- Roof of a small quadcopter's body; it carries the battery and ties eight standoffs together. 500 a year, no tooling budget.
- Datum: body centre, nose to -x, plate underside.
- Standoffs with M3 threads at (-79, ±12), (±27, ±15.3) and (77, ±12.3).
- Two upright camera plates, 2 mm thick at y = ±10.5, have tabs 3.5 mm long centred at x = -69.75 and -51.25, with 1.1 mm root fillets on their outer sides.
- The camera pivots at x = -70, 15 mm below. Its lens rim, 14.6 mm across, reaches 13.8 mm from the pivot and must tilt to 60° up.
- An action camera mount needs an M3 thread at (-36.5, 0), pulled up with 44 N.
- A 20 mm strap passes through at x = 49. Two 3.4 mm battery leads rise near x = 71.
- Payload presses down with 17 N. Used outdoors.

Everything here is flat, so I rout the plate from 2 mm phenolic laminate and need no tooling. The mount pulls hardest: its 44 N acts 9.5 mm from the standoffs at x = -27 and 42.5 mm from the front pair. About 21 mm of width is left there, so 44 x 9.5 x 42.5 / 52 / 14 gives 24 MPa, which is low for this laminate.

A notch 16 mm wide with a rounded end runs back to x = -68. The lens swings up into it and stops at 69°. A 15 mm notch at the tail lets the battery leads out. The strap slots are 22 x 3.4 mm.

The tab slots are 2.2 mm wide with round ends, long enough to clear both the tabs' square corners and their root fillets. The standoff holes are 3.2 mm. Laminate won't hold an M3 thread, so the mount's hole is 4.2 mm for a press nut from below, whose flange takes the upward pull.

The model, in CadQuery:

```python
"""Top plate."""

import math
import cadquery as cq

PLATE_T = 2
M3_CLEAR = 3.2
PRESS_HOLE = 4.2
NOSE_POST, MID_POST, TAIL_POST = (-79, 12), (27, 15.3), (77, 12.3)
NOTCH_X = -68  # back of the top plate's notch for the lens
INSIDE_R = 1.1  # least inside radius of the routed pieces
TOP_HALF = [(NOTCH_X, 0, 0), (NOTCH_X, 8, 7.5), (-82.3, 8.6, 3.2), (-82.3, 15.3, 3.3), (-40, 14.8, 25), (-27, 19.8, 6), (-16, 16.3, 30), (16, 16.3, 30), (27, 19.8, 7), (43, 14.5, 40), (62, 14.2, 40), (81, 16.6, 4), (81, 8, 3.8), (66.5, 7.5, 6), (66.5, 0, 0)]
STRAP_SLOT = (49, 6.8, 22, 3.4, -4)  # x, y, length, width, slant
TOP_VENT = (-39.5, 7.3, 9, 3.4, 12)
CAM_W = 19  # micro camera standard
CAGE_X = -60.5
TAB_IN, TAB_OUT, TAB_PLAY = 7.5, 11, 0.1
MOUNT_SCREW_X = -36.5


def pair(x, y):
    return [(x, -y), (x, y)]


def four(x, y, centre=0):
    return pair(centre - x, y) + pair(centre + x, y)


def flipped(corners):
    return [(x, -y, r) for x, y, r in reversed(corners)]


def both_sides(half):
    """The whole outline from its +y half. Sharp points on the centre line only mark where the half ends."""
    return [c for c in half if c[1] or c[2]] + flipped([c for c in half if c[1]])


def outline(corners):
    """A closed wire from corners (x, y, radius): straight lines and tangent arcs."""
    points, bends = [cq.Vector(x, y) for x, y, _ in corners], []
    for k, (_, _, radius) in enumerate(corners):
        at = points[k]
        back = (points[k - 1] - at).normalized()
        on = (points[(k + 1) % len(points)] - at).normalized()
        half = back.getAngle(on) / 2
        bends.append((
            at + back * (radius / math.tan(half)),
            at + (back + on).normalized() * (radius / math.sin(half) - radius),
            at + on * (radius / math.tan(half)),
        ))
    here = bends[0][0]
    wire = cq.Workplane("XY").moveTo(here.x, here.y)
    for start, middle, end in bends:
        if (start - here).Length > 1e-5:
            wire = wire.lineTo(start.x, start.y)
        wire = wire.threePointArc((middle.x, middle.y), (end.x, end.y))
        here = end
    return wire.close()


def slanted_slots(x, y, length, width, slant):
    """A pair of slots, mirrored about the centre line."""
    slots = cq.Workplane("XY")
    for side in (1, -1):
        slots = slots.pushPoints([(x, side * y)]).slot2D(length, width, side * slant).extrude(PLATE_T)
    return slots


def tab_slots():
    """Round-ended slots for the camera plates' tabs, whose square corners stop in the ends."""
    width = PLATE_T + 2 * TAB_PLAY
    nip = math.sqrt(width**2 - PLATE_T**2) / 2 - TAB_PLAY
    near, far = TAB_IN + nip, TAB_OUT + INSIDE_R - nip
    return (
        cq.Workplane("XY")
        .pushPoints(four((near + far) / 2, (CAM_W + PLATE_T) / 2, CAGE_X))
        .slot2D(far - near + width, width)
        .extrude(PLATE_T)
    )


result = (
    outline(both_sides(TOP_HALF))
    .extrude(PLATE_T)
    .cut(slanted_slots(*STRAP_SLOT))
    .cut(slanted_slots(*TOP_VENT))
    .cut(tab_slots())
    .faces(">Z")
    .workplane(origin=(0, 0, PLATE_T))
    .pushPoints(pair(*NOSE_POST) + four(*MID_POST) + pair(*TAIL_POST))
    .hole(M3_CLEAR)
    .faces(">Z")
    .workplane(origin=(0, 0, PLATE_T))
    .pushPoints([(MOUNT_SCREW_X, 0)])
    .hole(PRESS_HOLE)
)
```
